The top of a robot's camera column must be closed against hose spray, yet open for service, and its closure also carries the tilt motor. Measured from the column's upper end, which is 125 mm outside, its bore is 119 for 20 deep and three 4.5 mm holes pierce the wall 7 below the end, one to the front and the others 120° apart; a 115 × 2 O-ring is to seal the bore. The motor's bracket bolts up from below at 19 under the end, by two M4 screws 28 to the right of the middle and 12 ahead and behind, and pushes up with 350 N when the tilt meets its stop; 100 are needed a year.

Closure, seal and motor mount share one axis, so I turn them as one piece of 304, which needs no paint.

A 118.9 spigot enters the column by 19, so its end is the motor bracket's seat. The O-ring groove lies 14.5 down, below the three side screws, so water that creeps in along them stays outside the seal. Its floor is 115.8 across, which squeezes the 2 mm ring by a fifth. Three M4 threads run in from the side, and two more go 9 deep into the underside for the bracket.

Above, a 135 flange rests on the column's end and overhangs it by 5 all round, so water drips clear of the joint. Its top edge is bevelled. I leave the lid solid: it then weighs about 2.8 kg, high on the head, but has depth for all five threads. Hollowing it between them would be the first place to save mass.

The part in FreeCAD (millimetres):

```python
"""Column lid. z is up, with the column's upper end at z = 365; x is to the right and y ahead."""

import FreeCAD as App
import Part
from FreeCAD import Vector
from math import cos, radians, sin

PITCH = {3: 0.5, 4: 0.7, 5: 0.8, 6: 1, 8: 1.25, 10: 1.5, 12: 1.75, 16: 2, 20: 2.5}


def polar(radius, angle):
    return radius * cos(radians(angle)), radius * sin(radians(angle))


def grooved(bore, z, end):
    """The steps of a spigot whose groove at z squeezes a 2 mm O-ring by a fifth."""
    return (bore - 0.1, z - 1.35), (bore - 3.2, z + 1.35), (bore - 0.1, end)


COLUMN_D = 125
COLUMN_SEAT = 119
LID_RING = 350.5
COLUMN_LID = (346, *grooved(COLUMN_SEAT, LID_RING, 365), (135, 372), (135, 124, 375))
LID_SCREW_Z = 358
LID_SCREW_ANGLES = (90, 210, 330)
BRACKET_SCREWS = [(28, 12), (28, -12)]


def corners(steps):
    """A turned outline as (radius, z) points."""
    z, points = steps[0], []
    for *diameters, end in steps[1:]:
        points += [(diameters[0] / 2, z), (diameters[-1] / 2, end)]
        z = end
    return points


def turned(outside, edge=0.5):
    """Revolves an outline about z, with its square outer corners chamfered."""
    out = corners(outside)
    ring = out + [(0, out[-1][1]), (0, out[0][1])]
    ring = [Vector(p[0], 0, p[1]) for p, q in zip(ring, ring[1:] + ring[:1]) if p != q]
    points = []
    for a, p, b in zip(ring[-1:] + ring, ring, ring[1:] + ring[:1]):
        u, v = (p - a).normalize(), (b - p).normalize()
        square = u.cross(v).y < -0.99
        broken = p.x and square and min((p - a).Length, (b - p).Length) > 3.6 * edge
        points += [p - u * edge, p + v * edge] if broken else [p]
    section = Part.Face(Part.makePolygon(points + points[:1]))
    return section.revolve(Vector(0, 0, 0), Vector(0, 0, 1), 360)


def holes(d, z0, z1, at=((0, 0),), plane=App.Placement()):
    return [
        Part.makeCylinder(d / 2, abs(z1 - z0), Vector(x, y, min(z0, z1))).transformed(plane.toMatrix())
        for x, y in at
    ]


def tapped(d, mouth, end, at=((0, 0),), plane=App.Placement()):
    """Blind threads, drilled three pitches deeper."""
    deeper = end + 3 * PITCH[d] * (1 if end > mouth else -1)
    return holes(d, mouth, end, at, plane) + holes(d - PITCH[d], end, deeper, at, plane)


def radial(angle, z=0):
    """A plane on the z axis whose own z points outward at that angle, and whose y is up."""
    x_dir = Vector(*polar(1, angle + 90), 0)
    z_dir = Vector(*polar(1, angle), 0)
    return App.Placement(Vector(0, 0, z), App.Rotation(x_dir, Vector(0, 0, 1), z_dir, "ZXY"))


lid = turned(COLUMN_LID)
for angle in LID_SCREW_ANGLES:
    lid = lid.cut(tapped(4, COLUMN_D / 2, 50, plane=radial(angle, LID_SCREW_Z)))
lid = lid.cut(tapped(4, COLUMN_LID[0], COLUMN_LID[0] + 9, BRACKET_SCREWS))

result = lid.removeSplitter()
Part.show(result)
```
